Torque for the switch contacts enters the gas room through this part. All distances are from the housing's front face.

- **Sleeve:** brass, 20 mm bore, reaching 52 mm behind the face. At the face it has a recess 29.5 mm across and 4.3 mm deep.
- **Cover:** a steel plate on the face, 3.4 mm thick, with a 22 mm hole.
- **Rotor hub:** from 52 to 82 mm behind. Its hexagon socket is 17 mm across flats, but one flat lies only 7 mm from the axis.
- **Coupling:** starts 4.4 mm in front, with a slot 12 mm wide and 11 mm deep. The slot is upright when the odd flat is at the bottom.

Expect about 70 N m, still to be measured, over 1,000 operations of 60° each way. SF6 at 0.45 bar gauge must stay in for life; O-rings are 16 x 2.5 mm. −25 to 40 °C, 1,500 a year.

Two O-rings on this shaft keep the gas in for life, so nothing on it may rust or flake. I turn it from 17-4PH stainless, which is strong and needs no plating, then mill both ends.

The journal is 19.94 mm in the 20 mm bore. The ring grooves are 16 mm in diameter, which squeezes each ring by 0.5 / 2.5 = 20 %.

A collar, 28.6 mm across and 4 mm thick, sits in the sleeve's recess. The cover plate overlaps it by 3.3 mm all round, so the gas cannot push the shaft out.

The inner end is a hexagon, 16.9 mm across flats and 24 mm long, with one deeper flat. It enters the hub one way only. The tang, though, fits the coupling two ways, and half a turn out the blades would sit in the wrong contacts while the drive stands at open. So I spot-drill a dot, 2 mm across, in the tang's end, 7 mm from the axis on the side away from the deeper flat; it must be on top when the coupling and the drive, set at open, go on.

The front end is a tang 11.94 mm thick, with 0.5 mm left at the slot's floor. It is the weakest section: 70,000 N mm / 610 mm³ = 115 N/mm² in shear, low for this steel.

The part in build123d (millimetres):

```python
"""Seal shaft. z runs forward from its inner end; the housing's front face is at z = 75.8, and y points up when the odd flat is at the bottom."""

from build123d import *

PLATE = 3.42
PLAY = 0.06
NOSE_Y = 348
KEY_AF = 17
KEY_FLAT = 7
BLACK_Y = -NOSE_Y
SHAFT_D = 20
SEAT_D = 25
COUPLING_Y = BLACK_Y - PLATE - 1
TANG_W = 12
TANG_L = 11
KEY_L = 24
KEY_PLAY = 0.1
JOURNAL = SHAFT_D - PLAY
RING_GROOVE = (16, 3.4)
DOT_D = 2
DOT_Y = 7


def length_of(steps):
    return sum(step[1] for step in steps)


SEAL_SHAFT = [(JOURNAL, KEY_L + 19, 3), RING_GROOVE, (JOURNAL, 10), RING_GROOVE, (JOURNAL, 12), (28.575, 4), (JOURNAL, BLACK_Y - COUPLING_Y + TANG_L - 0.5)]


def outline(corners):
    """A polygon; a third number rounds its corner."""
    with BuildSketch() as sketch:
        with BuildLine():
            Polyline([corner[:2] for corner in corners], close=True)
        make_face()
        for x, y, radius in (corner for corner in corners if len(corner) > 2):
            fillet(sketch.vertices().sort_by_distance((x, y, 0))[0], radius)
    return sketch.sketch


def grooves_of(steps):
    return [k for k in range(1, len(steps) - 1) if steps[k][0] < min(steps[k - 1][0], steps[k + 1][0])]


def contour(steps):
    """Corners (radius, z) of a turned piece; ends and shoulders are chamfered, flanks of grooves are not."""
    points, z, grooves = [], 0, grooves_of(steps)
    for k, (d, length, *given) in enumerate(steps):
        edge = given[0] if given else 0.5
        low, high = (edge * (j not in grooves and (not 0 <= j < len(steps) or steps[j][0] < d)) for j in (k - 1, k + 1))
        points += dict.fromkeys([(d / 2 - low, z), (d / 2, z + low), (d / 2, z + length - high), (d / 2 - high, z + length)])
        z += length
    return points


def turned(steps, across_flats=None):
    revolve(Plane.XZ * outline([(0, 0), *contour(steps), (0, length_of(steps))]), Axis.Z)
    if across_flats:
        extrude(hexagon(across_flats), length_of(steps), mode=Mode.INTERSECT)


def hexagon(across_flats):
    with BuildSketch() as sketch:
        RegularPolygon(across_flats / 2, 6, major_radius=False)
    return sketch.sketch


def flatted(shape, flat):
    """An outline with a flat at that distance below its centre."""
    return shape.split(Plane.XZ.offset(flat), Keep.BOTTOM)


def keyed(section, z, length):
    """Cuts a shaft down to a section."""
    with BuildSketch(Plane.XY.offset(z)) as waste:
        Circle(SEAT_D)
        add(section, mode=Mode.SUBTRACT)
    extrude(waste.sketch, length, mode=Mode.SUBTRACT)


def rotor_key(play):
    """A hexagon with one deeper flat: it fits one way only."""
    return flatted(hexagon(KEY_AF - play), KEY_FLAT - play / 2)


def tang(angle):
    with BuildSketch() as sketch:
        Rectangle(TANG_W - PLAY, SEAT_D, rotation=angle)
    return sketch.sketch


with BuildPart() as shaft:
    turned(SEAL_SHAFT)
    keyed(rotor_key(KEY_PLAY), 0, KEY_L)
    keyed(tang(0), length_of(SEAL_SHAFT), -TANG_L)
    with Locations((0, DOT_Y, length_of(SEAL_SHAFT))):
        Cone(0, DOT_D / 2, DOT_D / 2, align=(Align.CENTER, Align.CENTER, Align.MAX), mode=Mode.SUBTRACT)  # on top at open

result = shaft.part
```
